Please design the front piece of a servo motor's shaft. The whole shaft is 410 mm long, but our lathes take 300, so a tail piece joins it. Zero is the motor's mounting face; positions count backward.

- Shaft end: 24 k6, 50 long in front of zero, plain, with an M8 centre thread whose screw head needs a shallow recess.
- Lip seal on 30 mm, from 4 to 11.
- Bearing 30 x 62 x 16 from 14 to 30, held on the shaft both ways.
- Rotor: an end plate of 34 bore starts at 45.5, and the core runs from 51.5 to 276.5. The core's bore is 34.1, with a driving tab 7.8 wide that reaches in to 15.7 from the axis.
- Tail: spigot 21.94 x 25, its shoulder at 245. The joint must bear 5 N m and, with a margin, 25 N m of bending.

Peak torque is 36 N m, with 1,000 N across the middle of the shaft end and 300 N along it. All seats on both pieces must run true to one axis. Gear oil may reach the seal. 3,000 a year.

Turned from C45, this piece is 295 mm long and fits the lathe. C45 also lets the seal track be hardened.

A 38 mm collar stops the bearing at 30 and the rotor's end plate at 45.5. A circlip groove of 28.6 holds the bearing's other side. The relief at the root of the shaft end is 23.4: 36 N m gives 14 MPa in shear there, and 1,000 N x 25 mm gives 20 MPa in bending. Both are low for this steel.

The tail is copper-brazed into a 22 mm socket, with 0.03 mm all round for the filler. The socket is 4 mm deeper than the spigot, to hold the filler ring, and a 3 mm hole vents it. Under the 8 mm keyway its wall is still 4.5 mm, behind the chamfer at its mouth.

After brazing, keyway, hardening and grinding follow. A 60° centre at the mouth of the M8 thread lets all seats be ground on one axis with the tail's.

The model, in build123d:

```python
"""Shaft."""

from math import cos, radians, sin
from build123d import *

LEAD_IN = 0.6
FRONT_BEARING, FRONT_BEARING_Z = (30, 62, 16), 14  # 6206-2RS C3, fixed
CIRCLIP_GROOVE_D = 28.6
CIRCLIP_GROOVE_W = 1.6
SHEET_T, SHEETS, STACK_Z = 0.5, 450, 51.5
STACK_L = SHEETS * SHEET_T
STACK_END_Z = STACK_Z + STACK_L
CORE_BORE = 34
DRIVE_KEY_W, DRIVE_KEY_DEPTH, KEYWAY_RUN_OUT = 8, 1.5, 4
END_WEB = 6
TIP_D, TIP_L, TIP_CHAMFER, RELIEF_D, RELIEF_W = 24, 50, 1, 23.4, 3
TIP_THREAD, TIP_DEPTH, TIP_SEAT_D, TIP_SEAT_DEPTH = 8, 19, 13.5, 2
TIP_CENTRE_D, CENTRE_ANGLE = 11, 60  # the centre for grinding lies in the floor of the recess, under the screw's head
BEARING_FIT = 0.01
GLUE_FIT = 0.1
SEAT_D = CORE_BORE - GLUE_FIT
COLLAR_D = 38
COLLAR_Z = FRONT_BEARING_Z + FRONT_BEARING[2]
SEAT_Z, SEAT_END_Z = STACK_Z - END_WEB, STACK_END_Z + END_WEB + 2
JOINT_Z = 245
JOINT_D = 22
JOINT_L = 25
JOINT_ROOM, VENT_D = 4, 3  # the room behind the spigot holds the ring of filler, and is vented
VENT_Z = JOINT_Z - JOINT_L - JOINT_ROOM / 2
TIP_RELIEF = (RELIEF_D, -RELIEF_W, 0)
CIRCLIP_GROOVE = (CIRCLIP_GROOVE_D, FRONT_BEARING_Z - CIRCLIP_GROOVE_W, FRONT_BEARING_Z)
CORE_KEYWAY = (DRIVE_KEY_W, CORE_BORE / 2 - DRIVE_KEY_DEPTH, STACK_Z - DRIVE_KEY_W / 2 - 1, SEAT_END_Z + KEYWAY_RUN_OUT)
TAP_DRILL = {2.5: 2.05, 3: 2.5, 4: 3.3, 6: 5, 8: 6.8}
CHIP_ROOM = 0.5  # a blind hole is drilled this many diameters past its thread
FROM_TOP = (Align.CENTER, Align.CENTER, Align.MAX)


def polar(r, angle):
    return r * cos(radians(angle)), r * sin(radians(angle))


def outline(*corners, plane=Plane.XZ):
    """A closed sketch through corners (u, v), or (u, v, radius) where they are rounded."""
    with BuildSketch(plane) as sketch:
        Polygon(*[corner[:2] for corner in corners], align=None)
        for u, v, radius in [corner for corner in corners if len(corner) == 3]:
            fillet(sketch.vertices().sort_by_distance((u, v, 0))[0], radius)
    return sketch.sketch


def tapped_hole(thread, depth):
    """A blind tapped hole along -Z, to be taken out of a piece."""
    with BuildPart() as hole:
        Cylinder(thread / 2, depth, align=FROM_TOP)
        Cylinder(TAP_DRILL[thread] / 2, depth + CHIP_ROOM * thread, align=FROM_TOP)
    return hole.part


def radial_plane(angle, r, z):
    """A plane that faces outward at that angle; its y runs toward the flange."""
    return Plane((*polar(r, angle), z), x_dir=(*polar(1, angle - 90), 0), z_dir=(*polar(1, angle), 0))


def shaft_steps():
    """Diameter, start and end of each step of the shaft, from its tip."""
    return [(TIP_D + BEARING_FIT, -TIP_L, 0), (FRONT_BEARING[0] + BEARING_FIT, 0, COLLAR_Z), (COLLAR_D, COLLAR_Z, SEAT_Z), (SEAT_D, SEAT_Z, JOINT_Z)]


def stepped_outline(steps):
    """Radius and Z along a stepped shaft; each step has a lead-in on the side away from the largest."""
    corners, largest = [(0, steps[0][1])], max(steps)
    for d, start, end in steps:
        r, edge = d / 2, TIP_CHAMFER if start <= 0 else LEAD_IN
        corners += [(r - edge, start), (r, start + edge)] if start <= largest[1] else [(r, start)]
        corners += [(r, end - edge), (r - edge, end)] if start >= SEAT_Z and start >= largest[1] else [(r, end)]
    return outline(*corners, (0, steps[-1][2]))


def ring_groove(d, start, end):
    return outline((d / 2, start), (COLLAR_D, start), (COLLAR_D, end), (d / 2, end))


def keyway(width, floor, start, end):
    with BuildSketch(radial_plane(90, floor, (start + end) / 2)) as way:
        SlotOverall(end - start, width, rotation=90)
    return way.sketch


with BuildPart() as shaft:
    revolve(stepped_outline(shaft_steps()), Axis.Z)
    for groove in (TIP_RELIEF, CIRCLIP_GROOVE):
        revolve(ring_groove(*groove), Axis.Z, mode=Mode.SUBTRACT)
    extrude(keyway(*CORE_KEYWAY), amount=COLLAR_D, mode=Mode.SUBTRACT)
    with Locations((0, 0, JOINT_Z)):
        CounterSinkHole(JOINT_D / 2, JOINT_D / 2 + LEAD_IN, JOINT_L + JOINT_ROOM, 60)
    with Locations(radial_plane(270, SEAT_D / 2, VENT_Z)):
        Hole(VENT_D / 2, SEAT_D / 2)
    with Locations(Location((0, 0, -TIP_L), (180, 0, 0))):
        Hole(TIP_SEAT_D / 2, TIP_SEAT_DEPTH)
        add(tapped_hole(TIP_THREAD, TIP_SEAT_DEPTH + TIP_DEPTH), mode=Mode.SUBTRACT)
        with Locations((0, 0, -TIP_SEAT_DEPTH)):
            CounterSinkHole(TIP_THREAD / 2, TIP_CENTRE_D / 2, TIP_DEPTH, CENTRE_ANGLE)

result = shaft.part
```
